Covers the warm tubes of a bench heater while letting the user see them, and swings back through 105° to stay open. From the centre of the area it covers, on the flat deck, with y rearwards: a rim 80 × 56 mm and 3 high stands inside it, and 13 mm tube caps at up to (±28, ±15) reach z = 14.5. It turns on two 2 mm pins at y = 35.5, z = 4, which stick 6 mm inwards from lugs whose inner faces are at x = ±27.2; open, its back rests on those lugs up to 9 mm from the axis, and a hand may push its front edge with 20 N. It meets air near 100 °C and 70% ethanol, and 5,000 are made a year.

Seeing the tubes and taking knocks while warm points to polycarbonate, moulded in a polished tool. The box is 85 × 63 × 23 mm with 2 mm walls and 1° of draft. Its ceiling at 21 mm clears the tallest cap by 6.5 mm, and its walls clear the deck's rim by 0.5 mm at the ends.

A 54 mm hinge strip behind leaves 0.2 mm to each lug. It carries two knuckles, 5 mm across and 8 long, with 2.4 mm bores 6.5 deep, so they turn freely on the pins, which never bottom. Between the knuckles the strip is cored from below, which keeps the section near the wall's thickness and avoids sinks.

No catch is needed, since the lid's weight holds it at both ends. The 20 N push puts about 150 N on the two lugs, so the back wall and knuckles still need a load test.

The part in build123d (millimetres):

```python
"""Lid."""

from build123d import *

DRAFT = 1
LID_L, LID_W, LID_H, LID_T, LID_R, LID_EDGE_R = 85, 63, 23, 2, 6.5, 4.5
HINGE_OFF, KNUCKLE_D, KNUCKLE_L, STRIP_L = 4, 5, 8, 54
LUG_T = 4
PIN_D = 2
PIN_L = 10
PIN_BORE, PIN_BORE_DEPTH = PIN_D + 0.4, PIN_L - LUG_T + 0.5  # in the lid's knuckles


def cover(inset=0):
    """The lid's box as a solid, inset from its outer faces."""
    with BuildPart(mode=Mode.PRIVATE) as body:
        with BuildSketch():
            RectangleRounded(LID_L - 2 * inset, LID_W - 2 * inset, LID_R - inset)
        extrude(amount=LID_H - inset, taper=DRAFT)
        fillet(body.edges().group_by(Axis.Z)[-1], LID_EDGE_R - inset)
    return body.part


axis_y, r = LID_W / 2 + HINGE_OFF, KNUCKLE_D / 2
with BuildPart() as lid:
    add(cover())
    with BuildSketch(Plane.YZ):  # hinge strip
        with Locations((axis_y, HINGE_OFF)):
            Circle(r)
            Rectangle(HINGE_OFF + 1, r, align=(Align.MAX, Align.MIN))
    extrude(amount=STRIP_L / 2, both=True)
    with Locations((0, LID_W / 2, HINGE_OFF)):  # cored from below between its two knuckles
        Box(STRIP_L - 2 * KNUCKLE_L, 2 * HINGE_OFF, r, align=(Align.CENTER, Align.MIN, Align.MAX), mode=Mode.SUBTRACT)
    add(cover(LID_T), mode=Mode.SUBTRACT)
    with Locations(*[(s * STRIP_L / 2, axis_y, HINGE_OFF) for s in (-1, 1)]):
        Cylinder(PIN_BORE / 2, 2 * PIN_BORE_DEPTH, rotation=(0, 90, 0), mode=Mode.SUBTRACT)

result = lid.part
```
